A toy aircraft's 2.4 GHz radio needs an aerial under its plastic canopy, good for 25 m indoors.

Measured from the plated hole at the front of the circuit board, with z = 0 on the board's top face and +y toward the tail:

- The hole is 0.7 mm wide and the board 0.8 mm thick. The joint is soldered.
- A foam block lies in the way from y = 17.6 to 25.6 mm, its top at z = 4.5 mm. Do not touch it.
- The canopy's inside is at least 6.5 mm above the board at the hole and higher toward the tail.
- It must keep its shape in falls of 1 m with no second support.
- Quantity: 200,000 a year.

A quarter wave at 2.44 GHz is 300 / 2.44 / 4 = 30.7 mm, and a real wire resonates slightly shorter. There is no room for that length upright, so the wire rises 5.5 mm and then runs 25 mm toward the tail. With the bend's short cut that makes 29.9 mm above the board.

The wire is spring-hard phosphor bronze, which solders directly. At 0.5 mm it enters the 0.7 mm hole easily and is stiff enough to carry its own free end at rest. It also keeps its shape in the falls: if the floor stops a fall of 1 m within 2 mm, the peak is about 1,000 g, the 0.043 g run pulls with 0.42 N at 12.5 mm from the bend, and the wire sees 430 MPa, where it bears over 700 MPa. Even hard copper yields at about 300 MPa and would stay bent. Copper conducts better, but at 2.44 GHz this length has only about 0.3 ohm in bronze against 0.1 ohm in copper, too little to matter over 25 m. The wire is fed, bent once at a 1.5 mm radius and cut off, which needs no tool of its own.

The run's underside lies at 5.25 mm, 0.75 mm above the foam, and its top at 5.75 mm stays below the canopy. A 1.5 mm tail goes through the board and stands out 0.7 mm for the solder.

CAD program (CadQuery, mm):

```python
"""Aerial. A quarter wave for 2.4 GHz; it rises from the board and runs back under the canopy."""

import cadquery as cq

AERIAL_D = 0.5  # spring-hard phosphor bronze wire; copper would stay bent after a fall
AERIAL_TAIL, AERIAL_RISE, AERIAL_RUN, AERIAL_BEND = 1.5, 5.5, 25, 1.5

path = (
    cq.Workplane("YZ")
    .moveTo(0, -AERIAL_TAIL)
    .lineTo(0, AERIAL_RISE - AERIAL_BEND)
    .tangentArcPoint((AERIAL_BEND, AERIAL_RISE), relative=False)
    .lineTo(AERIAL_RUN, AERIAL_RISE)
    .wire()
)

aerial = cq.Workplane("XY").workplane(offset=-AERIAL_TAIL).circle(AERIAL_D / 2).sweep(path)

result = aerial
```
